Design the non-turning half of a drone's swashplate. It tilts on a spherical bearing that slides on the mast, and carries the ball bearing of the turning half. The datum is the spherical bearing's centre; z points away from the rotor.

- Spherical bearing: outer ring 22 mm across and 7 wide, centred on the datum.
- Ball bearing: inner ring 25 mm bore and 4 wide, also centred there.
- Mast: 12 mm. Tilt 10 degrees each way.
- Three servo links, 120 degrees apart: ball centres at (20, -8, 8.5), M2 screws along y, ball seats 3 mm from the centres. Each link carries 16 N, 50 N at stall.
- One anti-rotation link: ball centre at 20 mm radius, 35 degrees, z = 7.9, with a radial M2 screw and the same seat distance.
- Turning parts outside the ball bearing reach z = 3.8.
- Vibration at 75 Hz. 200 a year.

Both bearings share one centre, so the ring is a thin sleeve between them: a 22.03 mm seat inside and a 24.97 mm nose outside, leaving a 1.47 mm wall. An offset between them would lean the blades' links to and fro once a turn, so both seats are turned in one chucking. The bearings are bonded in, since a press fit would distort that wall.

Above the nose, a shoulder stops the ball bearing at z = 2. The arms lie between z = 6 and 11, clear of the turning parts. The bore narrows to 20 mm there. At 10 degrees of tilt the mast comes to about 8 mm from the ring's axis, which leaves 2 mm.

Each servo arm is 5 x 5 mm. A stalled servo bends it with 50 N x 6.9 mm, about 17 MPa, and twists it with 50 N x 5.5 mm, about 11 MPa of shear. I use 7075 for the M2 threads, which are cut straight into the metal. The arms are milled after turning.

CAD program (FreeCAD, mm):

```python
"""Still ring."""

import math
import FreeCAD as App
import Part
from FreeCAD import Vector

LEAD_IN = 0.3
BONDED = 0.03  # the play of a seat that is held by retaining compound
CORNER = 1.6  # of milled inside corners
NY = Vector(0, -1, 0)
NZ = Vector(0, 0, 1)


def polar(r, angle, z=0):
    return Vector(r * math.cos(math.radians(angle)), r * math.sin(math.radians(angle)), z)


def turn(angle, v):
    return App.Rotation(NZ, angle).multVec(v)


def turned(rows):
    """Revolves a section of (radius, z) corners about z."""
    points = [Vector(r, 0, z) for r, z in rows]
    return Part.Face(Part.makePolygon(points + points[:1])).revolve(Vector(0, 0, 0), NZ, 360)


THIRDS = (0, 120, 240)
BALL_NECK = 3
LINK_L = 18
SWASH_Z = LINK_L

SWASH_BEARING, SPHERE = (25, 32, 4), (18, 22, 10, 7)  # 6705; a GE12 spherical bearing: ball, outside, both widths
STILL_NOSE = SWASH_BEARING[0] - BONDED
SPHERE_SEAT = SPHERE[1] + BONDED
LUG_END = 3
STILL_Z, STILL_T, STILL_D, STILL_BORE = 26.5, 5, 28, 20
SERVO_BALL = (20, -8)
STAY_DROP = 0.6  # the stay's ball sits so far below the servos' balls, so that its link's eye clears a fixed part of the drone above it
STAY_ANGLE, STAY_BALLS = 35, [(20, 0, STILL_Z - STAY_DROP), (20, 47, 30.5)]  # the stay keeps the still ring from turning
STILL_UP = STILL_Z - SWASH_Z  # the still ring is drawn about the sphere's middle
STILL_OUTSIDE = [(STILL_NOSE / 2 - LEAD_IN, -SPHERE[3] / 2), (STILL_NOSE / 2, LEAD_IN - SPHERE[3] / 2), (STILL_NOSE / 2, SWASH_BEARING[2] / 2),
    (13.5, SWASH_BEARING[2] / 2), (13.5, STILL_UP - STILL_T / 2)]
STILL_INSIDE = [(SPHERE_SEAT / 2 + LEAD_IN, -SPHERE[3] / 2), (SPHERE_SEAT / 2, LEAD_IN - SPHERE[3] / 2), (SPHERE_SEAT / 2, SPHERE[3] / 2),
    (STILL_BORE / 2, SPHERE[3] / 2), (STILL_BORE / 2, STILL_UP + STILL_T / 2)]
STILL_SEAT = SERVO_BALL[1] + BALL_NECK
# tapped holes: the mouth, the way out of it, diameter and depth
STILL_HOLES = [(turn(a, Vector(SERVO_BALL[0], STILL_SEAT, STILL_UP)), turn(a, NY), 2, STILL_T)
    for a in THIRDS] + [(polar(STAY_BALLS[0][0] - BALL_NECK, STAY_ANGLE, STILL_UP - STAY_DROP), polar(1, STAY_ANGLE), 2, 7.5)]

low = STILL_UP - STILL_T / 2


def upright_edges(shape, test):
    """The edges along the plate's thickness whose middle (x, y) passes a test."""
    return [e for e in shape.Edges
        if abs(e.CenterOfMass.z - STILL_UP) < 0.001 and test(e.CenterOfMass.x, e.CenterOfMass.y)]


def still_shape():
    tip, stay = SERVO_BALL[0] + LUG_END, STAY_BALLS[0][0] - BALL_NECK
    disc = Part.makeCylinder(STILL_D / 2, STILL_T, Vector(0, 0, low))
    lug = Part.makeBox(tip, STILL_T, STILL_T, Vector(0, STILL_SEAT, low))
    lug = lug.makeFillet(1, upright_edges(lug, lambda x, y: abs(x - tip) < 0.001))
    arms = [lug.rotated(Vector(0, 0, 0), NZ, a) for a in THIRDS]
    arms.append(Part.makeBox(stay, 5, STILL_T, Vector(0, -2.5, low)).rotated(Vector(0, 0, 0), NZ, STAY_ANGLE))
    shape = disc.multiFuse(arms).removeSplitter()
    # the inside corners, where the arms leave the disc
    return shape.makeFillet(CORNER, upright_edges(shape, lambda x, y: abs(math.hypot(x, y) - STILL_D / 2) < 0.001))


ring = still_shape()
ring = ring.fuse(turned([(0, -SPHERE[3] / 2), *STILL_OUTSIDE, (0, low)])).removeSplitter()
ring = ring.cut(turned([(0, -SPHERE[3] / 2), *STILL_INSIDE, (0, low + STILL_T)]))
for at, out, d, depth in STILL_HOLES:
    ring = ring.cut(Part.makeCylinder(d / 2, depth, at, out * -1))

result = ring.removeSplitter()
Part.show(result)
```
